The base of a ceiling-hung robot arm has an 86 mm opening in the middle of its foot, through which the first motor's rear end could be touched. This part closes it. Heights are from the plane on which the foot stands, positive into the base.

- Seat: the floor of a round recess, 107 mm across, at height 4 mm.
- Fixing points: four M3 threads, 5.5 mm deep, on a 96 mm circle at 45° to the foot's sides.
- The motor ends at height 6 mm, so nothing may stand more than 1.5 mm above the seat.
- Nothing, fasteners included, may reach the foot's plane, as the foot is bolted flat to a plate.
- It carries only its own weight. Dry room, IP30.
- 3,000 a year.

The recess leaves 4 mm for sheet and screw heads together, and that limits the thickness. A 1.5 mm steel sheet with M3 button heads of 1.65 mm takes 3.15 mm, so 0.85 mm stays free before the foot's plane. Cap heads, 3 mm high, would stand out.

The part is a flat disc of 106 mm, which leaves 0.5 mm all round in the recess and overlaps the opening by 10 mm. Four 3.4 mm holes match the threads. There is no load to stiffen it for, so it has no bends or ribs, and it stays flat on the side facing the motor.

Laser cutting makes the outline and holes in one go without a tool. DC01 is cheap and needs protection, so the disc is tumbled to take off the burr and then zinc-plated.

CAD program (CadQuery, mm):

```python
"""Bottom plate. Its outer face is at z = 0, which is 2.5 mm above the foot's plane; z points into the base."""

import cadquery as cq

CLEAR = {2.5: 2.9, 3: 3.4, 4: 4.5, 5: 5.5, 6: 6.6, 8: 9, 10: 11}
SHEET = 1.5

BOTTOM_D = 106
BOTTOM_BOLTS = (96, 4, 3)

plate = (
    cq.Workplane("XY")
    .circle(BOTTOM_D / 2)
    .polarArray(BOTTOM_BOLTS[0] / 2, 180 / BOTTOM_BOLTS[1], 360, BOTTOM_BOLTS[1])
    .circle(CLEAR[3] / 2)
    .extrude(SHEET)
)

result = plate
```
